Hold the home switch of a press loader's swinging arm. It hangs under the arm's flat plate and circles with it around a fixed cam of 68 mm radius. Take the swing axis as x = 0, the arm's middle line as y = 0 and the plate's underside as z = 0. The switch is 17 mm square and 28 long, lies along x on the middle line, looks at the axis with its face at x = 69.5, and has its centre at z = −33. Two M3 screws, 10.5 mm apart in height, cross it at x = 91.5. The plate has M4 threads at x = 98 and 115, y = 28. Two M8 screw heads, 13 mm across and 8 high, hang under it at x = 76, y = ±16. A fixed plate passes below at z = −56. The lead leaves at the outer end. The arm turns at 225 degrees/s in oily air, and 300 are needed a year.

A small angle does it: a foot under the plate and a wall that hangs down beside the switch. The switch weighs about 30 g, so strength isn't the question, but its gap to the cam is only 1.5 mm and the wall mustn't quiver. Hence 3 mm DC01, which also takes the M3 threads directly.

The wall's face lies at y = 8.5, flat against the switch's side. It hangs 43 mm down, 1.5 mm past the switch and still 13 mm above the fixed plate. Along the arm it runs from x = 86 to 124. The switch's nose therefore sticks out 16.5 mm toward the axis, and the bracket stays 18 mm outside the cam and 3.5 mm clear of the nearer M8 head.

The foot turns away from the switch, out to y = 38.5, so that the two M4 screws can be reached from below, through 4.5 mm holes. The blank is cut by laser, bent once, tapped, tumbled and zinc plated.

CAD program (OpenSCAD, mm):

```openscad
// Sensor bracket. It hangs under the arm plate (z = 0), with the swing's home sensor on its front.

$fn = 96;
eps = 0.01;

CLEARANCE = 4.5;  // M4
STOUT = 3;  // sheet thickness
STOUT_BEND = 2 * STOUT;
ROLLER_W = 15;
PROX = 17;
PROX_SCREWS = [[-22, -5.25], [-22, 5.25]];
PROX_THREAD = 3;  // M3
DOG_H = 5;
DOG_GAP = 1.5;
HOUSING_D = 126;
ROLLER_Z = 62;
SWING_DOG_Z = 48;
HUB_FLANGE_T = 4;
HUB_TOP = ROLLER_Z + ROLLER_W + HUB_FLANGE_T;
SWING_SENSOR_X = HOUSING_D / 2 + DOG_H + DOG_GAP;
SWING_BRACKET_X = [86, 124];
SWING_BRACKET_FOOT = 30;
SWING_BRACKET_SCREWS = [[98, 28], [115, 28]];
SWING_SENSOR_Z = SWING_DOG_Z - HUB_TOP;  // from the arm plate's underside
SWING_SENSOR_SCREWS = [for (s = PROX_SCREWS) [SWING_SENSOR_X - s[0], SWING_SENSOR_Z + s[1]]];

back = PROX / 2;
length = SWING_BRACKET_X[1] - SWING_BRACKET_X[0];
height = PROX / 2 - SWING_SENSOR_Z + 1.5;

// Points on the bend, from angle a to angle b.
function bend(r, a, b, steps = $fn / 4) = [
    for (i = [0 : steps])
        let (t = a + (b - a) * i / steps)
        [back + STOUT_BEND + r * cos(t), -STOUT_BEND + r * sin(t)]
];

// The folded sheet from the side: foot, square bend and wall, in y and z.
module profile() {
    polygon(concat(
        [[back + SWING_BRACKET_FOOT, 0]],
        bend(STOUT_BEND, 90, 180),
        [[back, -height], [back + STOUT, -height]],
        bend(STOUT_BEND - STOUT, 180, 90),
        [[back + SWING_BRACKET_FOOT, -STOUT]]
    ));
}

module drill(d) {
    translate([0, 0, -eps])
        cylinder(d = d, h = STOUT + 2 * eps);
}

difference() {
    translate([SWING_BRACKET_X[0], 0, 0])
        rotate([90, 0, 90])
            linear_extrude(length)
                profile();

    for (s = SWING_BRACKET_SCREWS)
        translate([s[0], s[1], -STOUT])
            drill(CLEARANCE);

    for (s = SWING_SENSOR_SCREWS)
        translate([s[0], back, s[1]])
            rotate([-90, 0, 0])
                drill(PROX_THREAD);
}
```
